A small spring has to join three metal pieces of a shielded jack electrically: the plug's shell and two hinged jaws. There is one at each side of the port, 1,000,000 a year. Sizes in mm: y rearward from the jack's face, height from the wall on which it lies, positive towards the plug.

1. It lies in a groove 3.0 wide that starts at y 1.2. Its floor deepens by 1° towards the front, to height -0.17. At y 10.75 the groove opens into a wider flat wall, which ends at y 15.4 in the middle and slopes forward to y 12.7 at its corners.
2. The plug's side passes at height 0.45. Its nose stops at y 8.45, and its first 3 to 4 are bare plastic. Press with about 2 N.
3. The jaws' inner faces lie at about -0.1 near y 19, one to each side, 3.4 to 4.8 from the groove's centre line. Press on each with about 1.5 N.
4. A moulded barb, 4.6 wide, stands behind y 12.3, with its middle 1.0 to one side of the groove's centre line. The block that carries it runs on behind the prongs, on the plug's side of them; its face lies at height 0.15 at y 16.5 and 0.25 at y 22.4.
5. It is laid in by hand from behind, with no solder or screws, and lasts 750 matings.

With so little height, the spring must be thin and very strong: stainless 301 spring strip, 0.1 mm thick, stamped and bowed. I estimate over 1,100 MPa in the bow when a plug is forced hard against the wall. Full-hard 301 may yield from about 965 MPa, so the strip must be extra hard, with a yield of at least 1,275 MPa, and samples must prove its life.

It is a fork. The single bow, 2.5 mm wide, fits the groove and crests at y 3.9, more than 4 mm behind the plug's nose, so it meets the metal shell and not the bare plastic. The bow rises 0.6 mm, so a plug at 0.45 always presses it down.

A crossbar behind y 10.85 is wider than the groove. It lies between the step and the barb, and that holds the leaf lengthwise without a fastener. From the bar two prongs, each 1.4 mm wide, run past the wall's end and bow the other way by 0.35 mm onto the jaws. Their tips bear on the moulded block at y 22.4; with free tips they would press with only about 0.4 N each.

One fit is too tight as drawn. The barb reaches 3.3 mm from the groove's centre line and the prong beside it starts at 3.4 mm, but the bow can slip 0.25 mm to either side in its groove. A leaf laid in off centre can then have its prong caught under the barb. The barb must be narrowed to 4.0 mm about the same middle, which leaves 0.4 mm.

CAD program (CadQuery, mm):

```python
"""Shield leaf."""

from math import radians, tan
import cadquery as cq

DRAFT = 0.5
PLAY, GAP = 0.1, 0.15  # a side, between pieces that nest and pieces that pass
WALL = 1.1  # of the mouldings
NOSE_W = 14.5
FACE_T = 1.2
WINDOW_Y = 13.2
WINDOW_L = 1.8
TONGUE_END = 15.4
COMB_Y = 10.75
LEAF_T = 0.1
LEAF_W = 2.5
LEAF_R = 0.6
LEAF_FLAT = 0.5
LEAF_RISE = 0.6
LEAF_CREST = 3.8
LEAF_HEEL = 10.1
PRONG_IN, PRONG_W, PRONG_RUN, PRONG_RISE, PRONG_DIP = 3.4, 1.4, 3.5, 0.35, 0.1


def slope(degrees):
    return tan(radians(degrees))


def mirrored(half):
    """A whole outline from its right half."""
    return half + [(-u, v) for u, v in reversed(half)]


def strip(points, radius, thickness):
    """A wide bent strip along a centre line in the y-z plane."""
    path = cq.Wire.makePolygon([cq.Vector(0, y, z) for y, z in points]).fillet(radius + thickness / 2)
    y, z = points[0]
    return cq.Workplane("XZ", origin=(0, y, z)).rect(NOSE_W, thickness).sweep(path)


def leaf_line():
    """From the tip behind the face: the bow stands into the port, and the prongs bow the other way behind the wall's end."""
    foot = FACE_T + LEAF_FLAT + 2 * GAP
    floor = -(COMB_Y - foot) * slope(2 * DRAFT)  # the groove deepens toward the front
    corners = [(foot - LEAF_FLAT, floor), (foot, floor), (LEAF_CREST, LEAF_RISE), (LEAF_HEEL, 0),
               (TONGUE_END, 0), (TONGUE_END + PRONG_RUN, -PRONG_RISE), (TONGUE_END + 2 * PRONG_RUN, PRONG_DIP + PRONG_RUN * slope(2 * DRAFT))]
    return [(y, z + LEAF_T / 2) for y, z in corners]


def leaf_outline():
    """A fork, whose bar lies between the step at the groove's end and the moulded barb."""
    (tip, _), *_, (end, _) = leaf_line()
    bar, bar_back, out = COMB_Y + PLAY, WINDOW_Y - WINDOW_L / 2, PRONG_IN + PRONG_W
    return mirrored([(LEAF_W / 2, tip), (LEAF_W / 2, bar), (out, bar), (out, end), (PRONG_IN, end), (PRONG_IN, bar_back)])


fork = cq.Workplane("XY").polyline(leaf_outline()).close().extrude(WALL, both=True)
leaf = strip(leaf_line(), LEAF_R, LEAF_T).intersect(fork)

result = leaf
```
